- Forms the top or bottom edge of a door frame inside a sheet steel control cabinet that must reach IP54. Two doors, 480 pieces a year.
- Wall: 1.5 mm sheet with an opening 538 wide and 914 high.
- Door: a tray 530 × 906, 20 deep, that closes flush with the wall; the rim of its folded edge faces inward.
- Seal: a foam frame 6 thick and 13.5 wide, its outer edge 0.5 mm inside the opening. The door's rim should sink 1.5 mm into it.
- The frame's uprights meet this piece at both corners, and no gap may remain there.
- It also has to stiffen the edge of the opening, which carries no fold.

Two surfaces are needed at right angles: one that lines the opening and one behind the door's rim for the seal. A steel angle has both, so I use 25 × 25 × 2 in S235 and weld it behind the sheet.

The depth follows from the seal. The rim lies 20 behind the wall's outer face and should sink 1.5 into 6 mm of foam, so the foam needs its seat at 24.5. Sheet 1.5 plus leg 25 less its thickness 2 gives exactly that. The other leg reaches 23 into the opening, wide enough for the 13.5 mm foam.

Both ends are mitred at 45°, so that the seal's seat runs round the corner in one plane and the joint can be welded shut. The lining legs leave the full 538 free between them, and the piece is 542 long over its heel. Sawing stock angle is cheaper here than folding a return on the wall itself, where the corners would stay open.

The part in build123d (millimetres):

```python
"""Door sill."""

from functools import cache
from build123d import *

DOOR = (530, 906)
DOOR_GAP = 4
JAMB, JAMB_WALL = 25, 2


def outline(points, plane=Plane.XY):
    """A polygon; a third number on a corner is its chamfer."""
    corners = []
    for before, point, after in zip(points[-1:] + points[:-1], points, points[1:] + points[:1]):
        if len(point) == 2:
            corners.append(point)
        else:
            here = Vector(point[:2])
            corners += [tuple(here + (Vector(other[:2]) - here).normalized() * point[2])[:2] for other in (before, after)]
    if sum(a[0] * b[1] - a[1] * b[0] for a, b in zip(corners, corners[1:] + corners[:1])) < 0:
        corners.reverse()
    with BuildSketch(plane) as sketch:
        Polygon(*corners, align=None)
    return sketch.sketch


def jamb(inside):
    """A mitred angle behind the door's opening, along x; one leg lines the opening, the other carries the gasket."""
    with BuildPart() as angle:
        extrude(outline([(0, 0), (JAMB, 0), (JAMB, JAMB_WALL), (JAMB_WALL, JAMB_WALL), (JAMB_WALL, JAMB), (0, JAMB)], Plane.YZ), inside, both=True)
        for side in (-1, 1):
            split(bisect_by=Plane((side * (inside / 2 + JAMB_WALL), 0, 0), z_dir=(side, 1, 0)), keep=Keep.BOTTOM)
    return angle.part


@cache
def make_door_sill():
    return jamb(DOOR[0] + 2 * DOOR_GAP)


result = make_door_sill()
```
